This part takes a servo motor's torque into a planetary gearhead. Datum s = 0 is the face of the motor's front bearing, positive toward the gears.

- Motor shaft: 8 mm, ends at s = 15, with a flat 0.7 mm deep over its last 13 mm.
- Of the bearing, only the inner ring, about 12.5 mm across, may be touched.
- Lip seal for a 15 mm shaft, body from s = 9.5 to 16.5, lip at s = 14.
- Plate with a 15 mm bore at s = 27.1 to 28.6.
- Three planets: 18 teeth, module 0.8, 20°, unshifted, s = 28.65 to 36.65, centres 13.425 mm off the axis, in a 51-tooth ring. Stage ratio 4.4.
- A carrier's face is at s = 37.2.
- The motor is fitted last, blind, with the planets already in place, and must come off again.
- 0.95 N m peak, 3000 r/min, 6,000 a year.

The ratio gives 15 teeth, shifted by 0.3 for the planets' centres. Their tips are 14.08 mm across, so the gear passes both the seal and the 15 mm plate bore.

Gear and sleeve are one piece, turned from bar and hobbed. Behind the teeth a 10.2 mm neck, below the tooth roots, lets the hob run out. Teeth and seal track are case hardened, then the sleeve is ground outside and in the bore.

Because the mesh is found blind, the tooth ends are pointed and carry a 1.5 mm chamfer. At the other end the sleeve steps down to 11.5 mm, so it meets only the bearing's inner ring.

Two M3 set screws press on the shaft's flat, 4 mm and 8.5 mm from that end, clear of the seal's lip. They release the part easily, but their grip at 0.95 N m has to be tested.

CAD program (CadQuery, mm):

```python
"""Input sun. Its z runs from the toothed end, z = 0, toward the motor, so the brief's s is 36.8 - z."""

from math import acos, cos, degrees, pi, radians, sin, tan
import cadquery as cq

LEAD_IN = 0.5  # radius in the corner between neck and sleeve
EDGE = 0.3  # chamfer of small seats and plain edges
FRONT_BEARING = (8, 22, 7)  # 608
INPUT_SEAL = (15, 26, 7)  # DIN 3760
MODULE, PRESSURE_ANGLE, THINNING = 0.8, 20, 0.05
SUN_TEETH = 15
SHIFT = 0.3  # of suns and ring
SUN_TIP_D = MODULE * (SUN_TEETH + 2 + 2 * SHIFT)
SUN_FACE, SUN_NECK_D, SUN_NECK_END, SUN_L = 8.5, 10.2, 19, 36.8
SUN_LEAD, POINT_CIRCLE, POINT_DEPTH = 1.5, 13, 2.5
SLEEVE_END_D, SLEEVE_END_L, SLEEVE_BORE_L = 11.5, 1.5, 15.8
SET_SCREW = 3
SET_SCREW_ZS = (SUN_L - 4, SUN_L - 8.5)


def polar(radius, angle):
    return radius * cos(radians(angle)), radius * sin(radians(angle))


def ring_of(circle, count, start=0):
    return [polar(circle / 2, start + 360 * k / count) for k in range(count)]


SUN_GAPS = ring_of(POINT_CIRCLE, SUN_TEETH, 180 / SUN_TEETH)


def involute_flank(teeth, shift, thinning, inner, outer, steps=5):
    """Radius and angle from the tooth's middle, at points from the inner radius to the outer."""
    pitch, alpha = MODULE * teeth / 2, radians(PRESSURE_ANGLE)
    base = pitch * cos(alpha)
    half = (MODULE * (pi / 2 + 2 * shift * tan(alpha)) - thinning) / (2 * pitch) + tan(alpha) - alpha
    first, last = (tan(acos(base / max(radius, base))) for radius in (inner, outer))
    rolls = [first + (last - first) * k / (steps - 1) for k in range(steps)]
    return [(radius := base * (1 + roll**2) ** 0.5, degrees(half - roll + acos(base / radius))) for roll in rolls]


def gear_outline(teeth, shift=0.0, thinning=THINNING):
    """Involute teeth, the first on +x."""
    root = MODULE * (teeth - 2.5 + 2 * shift) / 2
    tip = MODULE * (teeth + 2 + 2 * shift) / 2
    flank, step = involute_flank(teeth, shift, thinning, root, tip), 360 / teeth
    (foot_r, foot), (_, crest) = flank[0], flank[-1]
    outline = cq.Workplane("XY").moveTo(*polar(root, -foot))
    for middle in (k * step for k in range(teeth)):
        rising = [polar(radius, middle - angle) for radius, angle in flank]
        falling = [polar(radius, middle + angle) for radius, angle in reversed(flank)]
        if foot_r > root + 0.01:
            outline = outline.lineTo(*rising[0])
        outline = (
            outline.spline(rising[1:], includeCurrent=True)
            .threePointArc(polar(tip, middle), polar(tip, middle + crest))
            .spline(falling[1:], includeCurrent=True)
        )
        if foot_r > root + 0.01:
            outline = outline.lineTo(*polar(root, middle + foot))
        outline = outline.threePointArc(polar(root, middle + step / 2), polar(root, middle + step - foot))
    return outline.close()


sleeve, sleeve_end = INPUT_SEAL[0], SUN_L - SLEEVE_END_L
sun = gear_outline(SUN_TEETH, SHIFT).extrude(SUN_FACE)

# A long chamfer and pointed tooth ends lead it in between the planets
blank_r, lead = (SUN_TIP_D + 1) / 2, 0.5 + SUN_LEAD
blank = (
    cq.Workplane("XZ")
    .polyline([(0, 0), (blank_r - lead, 0), (blank_r, lead), (blank_r, SUN_FACE), (0, SUN_FACE)])
    .close()
    .revolve(360, (0, 0, 0), (0, 1, 0))
)
sun = sun.intersect(blank)
points = [cq.Solid.makeCone(POINT_DEPTH, 0, POINT_DEPTH, pnt=cq.Vector(x, y, 0)) for x, y in SUN_GAPS]
sun = sun.newObject([sun.val().cut(*points)])

# The neck lets the hob run out; the seal runs on the sleeve
shaft = (
    cq.Workplane("XZ")
    .moveTo(0, SUN_FACE)
    .lineTo(SUN_NECK_D / 2, SUN_FACE)
    .lineTo(SUN_NECK_D / 2, SUN_NECK_END - LEAD_IN)
    .tangentArcPoint((SUN_NECK_D / 2 + LEAD_IN, SUN_NECK_END), relative=False)
    .lineTo(sleeve / 2 - 1, SUN_NECK_END)
    .lineTo(sleeve / 2, SUN_NECK_END + 1)
    .lineTo(sleeve / 2, sleeve_end - EDGE)
    .lineTo(sleeve / 2 - EDGE, sleeve_end)
    .lineTo(SLEEVE_END_D / 2, sleeve_end)
    .lineTo(SLEEVE_END_D / 2, SUN_L - EDGE)
    .lineTo(SLEEVE_END_D / 2 - EDGE, SUN_L)
    .lineTo(0, SUN_L)
    .close()
    .revolve(360, (0, 0, 0), (0, 1, 0))
)
sun = sun.union(shaft)

# Blind bore with a chamfered mouth and a drill's point
bore_d, bore_end = FRONT_BEARING[0], SUN_L - SLEEVE_BORE_L
bore = (
    cq.Workplane("XZ")
    .polyline([
        (0, SUN_L),
        (bore_d / 2 + EDGE, SUN_L),
        (bore_d / 2, SUN_L - EDGE),
        (bore_d / 2, bore_end),
        (0, bore_end - 0.3 * bore_d),
    ])
    .close()
    .revolve(360, (0, 0, 0), (0, 1, 0))
)
set_screws = cq.Workplane("YZ").pushPoints([(0, z) for z in SET_SCREW_ZS]).circle(SET_SCREW / 2).extrude(sleeve)

result = sun.cut(bore).cut(set_screws)
```
